- Holds the sleeve in which a vertical guide post slides, so that a warehouse robot's lift platform stays upright.
- Datum: the inner face of a 12 mm steel side wall, already welded and painted. The post's axis is 33 mm from it.
- Post: 29.8 mm, running in a wrapped bush 30 x 34 x 20 mm. It travels 60 mm.
- A 44 mm collar on the post comes down to 3 mm above the top face, and a 44 mm washer comes up to 3 mm below the underside. Both must meet solid metal when the linkage is unpinned; while it is pinned, the crank carries the lift only 1 mm past its travel, and neither touches.
- Side load: up to 1.7 kN in any horizontal direction. With the linkage unpinned, about 400 N rests on top.
- The wall may lean by half a degree.
- Dry indoor use; 600 a year.

The post must run true although the wall was welded first, so the shelf is a separate piece that goes on after painting. It is cut by laser from 20 mm S355 plate, which gives the bush its full length. The laser leaves the bore undersize, and it is then bored to 34 H7, for a laser's cut is too rough and tapered to hold a pressed bush. The 34 mm bore has a 0.5 mm lead-in at the top for pressing the bush in.

The back is milled parallel to the bore, because this face sets the bore upright; the post's play takes up the wall's lean. Two M8 threads in it, 40 mm apart, take screws through the wall. A 1.7 kN load 33 mm out gives 56 N m, or 1.4 kN a screw. The tapped holes pass the bore with about 5 mm of steel between.

The shelf is 60 mm wide, so the 44 mm collar and washer land on metal all round. The two free corners are rounded to 20 mm.

The model, in build123d:

```python
"""Guide shelf. Screwed to the wall by its milled back.

The origin lies on the post's axis at the shelf's underside, with z up; the wall's inner face is y = 33.
WALL_IN and GUIDE_Y are measured from the robot's middle.
"""

import math
from build123d import *

def tan(degrees):
    return math.tan(math.radians(degrees))


PITCH = {3: 0.5, 4: 0.7, 5: 0.8, 6: 1, 8: 1.25, 10: 1.5, 12: 1.75}
TAP_DRILL, TAP_ROOM = {3: 2.5, 4: 3.3, 5: 4.2, 6: 5, 8: 6.8, 10: 8.5, 12: 10.2}, 3  # pitches drilled past a blind thread
LEAD_IN = 0.5
WALL_IN = 228
GUIDE_Y = 195
GUIDE_BUSH = (30, 34, 20)
SHELF_W = 60
SHELF_T = 20
SHELF_SCREWS = (-20, 20)
SHELF_THREAD = (8, 15)
PY = (0, 1, 0)


def round_bar(d, z0, z1, at=((0, 0),), mode=Mode.ADD):
    with Locations(*[(x, y, (z0 + z1) / 2) for x, y in at]):
        Cylinder(d / 2, abs(z1 - z0), mode=mode)


def drill(d, z0, z1, at=((0, 0),)):
    round_bar(d, z0, z1, at, Mode.SUBTRACT)


def blind_thread(d, depth, face):
    """A thread down into a face, with the tap drill's hole and point beyond it."""
    core, drilled = TAP_DRILL[d] / 2, depth + TAP_ROOM * PITCH[d]
    section = outline((0, 0), (d / 2, 0), (d / 2, -depth), (core, -depth), (core, -drilled), (0, -drilled - core / tan(59)), on=Plane(face * Location(Plane.XZ)))
    revolve(section, Axis(face.position, Plane(face).z_dir), mode=Mode.SUBTRACT)


def outline(*corners, on=Plane.XY):
    """A polygon; a third number on a corner is its radius."""
    with BuildSketch() as shape:
        Polygon(*[c[:2] for c in corners], align=None)
        for x, y, r in (c for c in corners if len(c) > 2):
            fillet(shape.vertices().sort_by_distance((x, y, 0))[0], r)
    face = shape.face()
    return on * (face if face.normal_at().Z > 0 else -face)


def shelf_outline(stock=0):
    half, back = SHELF_W / 2, WALL_IN - GUIDE_Y + stock
    return outline((-half, back), (-half, -half, 20), (half, -half, 20), (half, back))


def lead_in(piece, d, z, width=LEAD_IN):
    """Chamfers the mouths of all bores of that diameter in the face at z."""
    chamfer([e for e in piece.edges().filter_by(GeomType.CIRCLE) if abs(e.radius - d / 2) < 0.001 and abs(e.arc_center.Z - z) < 0.001], width)


with BuildPart() as shelf:
    extrude(shelf_outline(), SHELF_T)
    drill(GUIDE_BUSH[1], 0, SHELF_T)
    lead_in(shelf, GUIDE_BUSH[1], SHELF_T)
    for x in SHELF_SCREWS:
        blind_thread(*SHELF_THREAD, Location(Plane((x, WALL_IN - GUIDE_Y, SHELF_T / 2), z_dir=PY)))

result = shelf.part
```
